A reducer with its motor and brake, together about 108 kg, has to be held in the hull of an off-road vehicle by the reducer's flange. Sizes are from the shaft axis. The flange has a 130 mm spigot and M12 bolts at 45 degree steps on a 140 mm radius. The floor members lie 242 mm below the axis, and braces to the frame can be had up to 180 mm above it. A battery case begins 270 mm to one side. The shaft carries two chain sprockets, centred 48 and 109 mm in front of the flange's face. Their chains pull sideways, one each way, with up to 55 kN on either, and the housing's reaction torque is 5.1 kN m. The unit must go in and out from above with its sprockets on. The room is oily and sometimes wet. Yearly need: 120.

Access from above decides the shape: an upright plate with a slot that is open at the top. The shaft and spigot drop into it, and the sprockets stay on.

The plate is 12 mm S355, laser-cut, which can be welded to the floor members and braces. It is 360 mm wide and 422 mm high, so it spans from floor to braces and stays clear of the battery. The slot is 130.5 mm wide with a round bottom. Its flanks lie 0.25 mm from the spigot and back it against the sideways chain pull, should the bolted joint slip.

Seven of the eight bolt places remain, since the slot takes the top one. Each bolt then carries 5,100 / (7 x 0.14) = 5.2 kN from the reaction torque, and up to 55 / 7 = 7.9 kN sideways from the chain pull. Acting 109 mm in front of the flange, that pull also tips it with 6.0 kN m, which adds about 11 kN of tension to the outermost bolts. The holes are tapped in the plate, because no one can hold nuts behind it once the sprockets are in place.

CAD program (build123d, mm):

```python
"""Cradle. The reducer drops into its slot with the sprockets already on.

The shaft's axis is the z axis, and x points up. The reducer's flange bears on the face at z = 396; the sprockets lie beyond the other face.
"""

import math
from build123d import *

def sin(degrees):
    return math.sin(math.radians(degrees))


def cos(degrees):
    return math.cos(math.radians(degrees))


def tan(degrees):
    return math.tan(math.radians(degrees))


HUB_Z = 830
FLOOR_Z = 548
DECK_Z = 1110
RAIL_H = 100
BAR_H = 40
BAR_TOP = FLOOR_Z + BAR_H
CRADLE_X = 396
CRADLE_T = 12
CRADLE_HALF = 180
CRADLE_TOP = DECK_Z - RAIL_H
SPIGOT_D = 130
REDUCER_BOLT_R = 140
REDUCER_FLANGE_T = 18


def outline(corners):
    """A closed outline through corners (u, v), or (u, v, radius) where it is rounded."""
    points, runs = [Vector(*c[:2]) for c in corners], []
    for k, (p, corner) in enumerate(zip(points, corners)):
        back, on = (points[k - 1] - p).normalized(), (points[(k + 1) % len(points)] - p).normalized()
        if len(corner) > 2 and corner[2]:
            half, r = back.get_angle(on) / 2, corner[2]
            runs.append((p + back * (r / tan(half)), p + (back + on).normalized() * (r / sin(half) - r), p + on * (r / tan(half))))
        else:
            runs.append((p,))
    with BuildSketch() as sketch:
        with BuildLine():
            for last, run in zip(runs[-1:] + runs, runs):
                if (last[-1] - run[0]).length > 1e-6:
                    Line(last[-1], run[0])
                if len(run) == 3:
                    ThreePointArc(*run)
        make_face()
    face = sketch.face()
    return face if face.normal_at().Z > 0 else -face


def plate(corners, t, plane=Plane.XY):
    with BuildPart() as part:
        with BuildSketch(plane):
            add(outline(corners))
        extrude(amount=t)
    return part.part


def holes(spots, d, depth):
    with Locations(*spots):
        Hole(d / 2, depth)


def at(point, way=(0, 0, 1)):
    return Plane(point, z_dir=way).location


def circle(r, count, start=0, z=0, way=1):
    return [at((r * cos(start + 360 * k / count), r * sin(start + 360 * k / count), z), (0, 0, way)) for k in range(count)]


REDUCER_SCREWS = circle(REDUCER_BOLT_R, 8, 0, CRADLE_X - REDUCER_FLANGE_T, -1)[1:]

with BuildPart() as part:
    low, top, r = BAR_TOP - HUB_Z, CRADLE_TOP - HUB_Z, SPIGOT_D / 2 + 0.25
    add(plate([(low, -CRADLE_HALF), (top, -CRADLE_HALF, 6), (top, -r, 8), (-r, -r, r), (-r, r, r), (top, r, 8), (top, CRADLE_HALF, 6), (low, CRADLE_HALF)], CRADLE_T, Plane.XY.offset(CRADLE_X)))
    holes(REDUCER_SCREWS, 12, 30)

result = part.part
```
